Design the piece that ejects and locks the relay in a slim socket; 500,000 a year.

Measure up from the relay's underside and out from its end face. The relay is 15 mm high, with pins 3.5 mm long that must come fully free. Pivot holes of 2.0 mm sit 5.1 up and 4.1 out, in side walls 4.6 mm apart inside and 6.2 outside. The front edges of these walls are 15.0 up from 6.8 to 7.6 out, where the walls end; further in they arch between 15.4 and 15.9 up. Below the underside there is 3.0 mm of room, between housing walls 0.9 and 5.4 out; these are your stops. Under the relay itself, only a strip 1.6 mm wide beside one side wall is free, up to 3.8 mm in from the relay's end.

A fixed bump of radius 0.7, centred 12.4 up and 2.25 out, is there to latch on. A fitter pushes the front outward with up to 20 N. Inserting a relay must shut the piece. It also carries a marker 6 mm wide.

One moulded lever does all the jobs. Its axles are 1.8 mm thick and 6.1 from tip to tip. The tail, 7 mm from the pivot, stops after moving 3.2 mm toward the relay, so the swing is asin(3.2 / 7) = 27°.

The toe is 1.4 mm thick to pass in the free strip, and it rises 3.7 mm, more than the pins' length. With 20 N at 15.3 mm from the pivot, it pushes with 45 N at 6.7 mm. At its 2.7 mm deep section, 3 mm from that force, bending reaches about 80 MPa. Conditioned unfilled polyamide would yield, so the material is glass-filled.

When shut, a nose sits 0.1 mm over the relay's top. A finger 1.2 mm thick carries a round click that overlaps the bump by 0.3 mm in passing. The marker snaps through a 5.8 mm mouth into a channel 6.5 mm wide. The profiles all run along the axles, so a two-plate mould makes it.

CAD program (CadQuery, mm):

```python
"""Lever, shut. X runs up, with the relay's underside at 50.7; Y runs inward, with the relay's end face at 35; Z runs across the side walls, from 0 to 6.2."""

import cadquery as cq

WIDTH = 6.2
SKIN = 0.8
RIM, MID = WIDTH - SKIN, WIDTH / 2
DRAFT, PLAY = 0.5, 0.1
INNER_Z = (SKIN + PLAY, RIM - PLAY)  # what moves between the two sides
BAY_X = 50.7
BAY_Y = 49
BAY_LONG = 28.4
RELAY_HIGH = 15
BAY = (BAY_Y - BAY_LONG / 2, BAY_Y + BAY_LONG / 2)
PIVOT = cq.Vector(55.8, 30.9)
AXLE_D = 1.8
TOE_Z = 3.9
TAIL_R = 7
TOE_BACK = 48
CLICK = (61.98, 33.27)
CLICK_R = 0.5
FINGER_X, FINGER_Y, FINGER_T, ARM_LOW, ARM_TOP, WEB_X, TAIL_LOW = 60.3, 30.6, 1.2, 27.1, 29.8, 66.1, 29.6
HEAD_FRONT, HEAD_LOW, HEAD_TOP, MARKER_X, BEAD, BEAD_R = 71.1, 25.9, 35.1, 68.1, (71.05, 36.1), 0.55
MARKER_CHANNEL = [(HEAD_FRONT, 26.6), (69.6, 27.5), (69.2, 27.5), (MARKER_X, 27.2, 0.3), (MARKER_X, 33.7, 0.3), (69.2, 33.3), (69.6, 33.3), (HEAD_FRONT, 34.1)]
# the top of the head ends inside the bead
LEVER_HEAD = [(66.305, HEAD_LOW), (HEAD_FRONT, HEAD_LOW), *MARKER_CHANNEL, (HEAD_FRONT, 36.4), (70.8, 36.4), (70.502, 36.14),
              (70.45, HEAD_TOP, 0.4), (66.4, HEAD_TOP), (66.9, 31, 12)]
HEAD_HEEL = [(66, 28), (66, HEAD_LOW, 0.2), (67.5, HEAD_LOW), (67.5, 28)]
NOSE_X = BAY_X + RELAY_HIGH + PLAY
NOSE = [(NOSE_X, BAY[0] - 0.2), (67.5, BAY[0] - 0.2), (67.3, 36.3, 0.1), (NOSE_X, 35.6)]
TAIL_X = PIVOT.x - TAIL_R
FINGER = [(WEB_X, FINGER_Y + FINGER_T, 0.4), (FINGER_X + FINGER_T, FINGER_Y + FINGER_T, 0.7), (FINGER_X + FINGER_T, CLICK[1] - 0.4, 0.2),
          (CLICK[0], CLICK[1] - 0.4), (CLICK[0], CLICK[1] + 0.4), (FINGER_X, CLICK[1] + 0.4, 0.4), (FINGER_X, FINGER_Y, 1.9), (WEB_X, FINGER_Y, 0.35)]
LEVER_ARM = [(TAIL_X, PIVOT.y), (TAIL_X, 29.9), (PIVOT.x, 29.9, 2), (59.6, ARM_LOW, 1), (67.2, ARM_LOW), (67.2, BAY[0]),
             (WEB_X, BAY[0]), *FINGER, (WEB_X, ARM_TOP, 0.35), (60.6, ARM_TOP, 4), (55.6, 34.2, 3)]
ARM_TAIL = [(TAIL_X, TAIL_LOW), (52, TAIL_LOW), (52.8, 30.2), (TAIL_X, 30.2)]
TOE = [(TAIL_X, 30.5), (53.5, 31), (BAY_X, 34.6, 1), (BAY_X, 37.9, 0.3), (49.6, 37.9), (TOE_BACK, 35), (TOE_BACK, 31.5)]


def figure(points):
    """A closed outline with its corners rounded."""
    face = cq.Face.makeFromWires(cq.Wire.makePolygon([cq.Vector(*p[:2]) for p in points], close=True))
    for x, y, r in [p for p in points if len(p) > 2]:
        corner = min(face.Vertices(), key=lambda v: (v.Center() - cq.Vector(x, y)).Length)
        face = face.fillet2D(r, [corner])
    return face.outerWire()


def disc(centre, radius):
    """A round outline."""
    return cq.Wire.makeCircle(radius, cq.Vector(*centre), cq.Vector(0, 0, 1))


def drafted(outline, z0, z1):
    """The outline, full size at z0, drawn to z1 with the mould's draft."""
    return cq.Workplane("XY").add(outline).toPending().extrude(z1 - z0, taper=DRAFT).translate((0, 0, z0))


def make_lever():
    low, high = INNER_Z
    head = [figure(LEVER_HEAD), figure(HEAD_HEEL), disc(BEAD, BEAD_R)]
    arm = [figure(LEVER_ARM), figure(ARM_TAIL), disc(CLICK, CLICK_R)]

    lever = (
        cq.Workplane("XY", origin=(PIVOT.x, PIVOT.y, MID))
        .circle(AXLE_D / 2)
        .extrude((WIDTH - PLAY) / 2, both=True)
    )
    for outline in arm:
        lever = lever.union(drafted(outline, high, low))
    for end in (0, WIDTH):
        side = drafted(head[0], high, end)
        for outline in head[1:]:
            side = side.union(drafted(outline, high, end))
        lever = lever.union(side)
    lever = lever.union(drafted(figure(TOE), high, TOE_Z))  # it passes beside the relay's first pin
    return lever.union(drafted(figure(NOSE), high, low + PLAY))


result = make_lever()
```
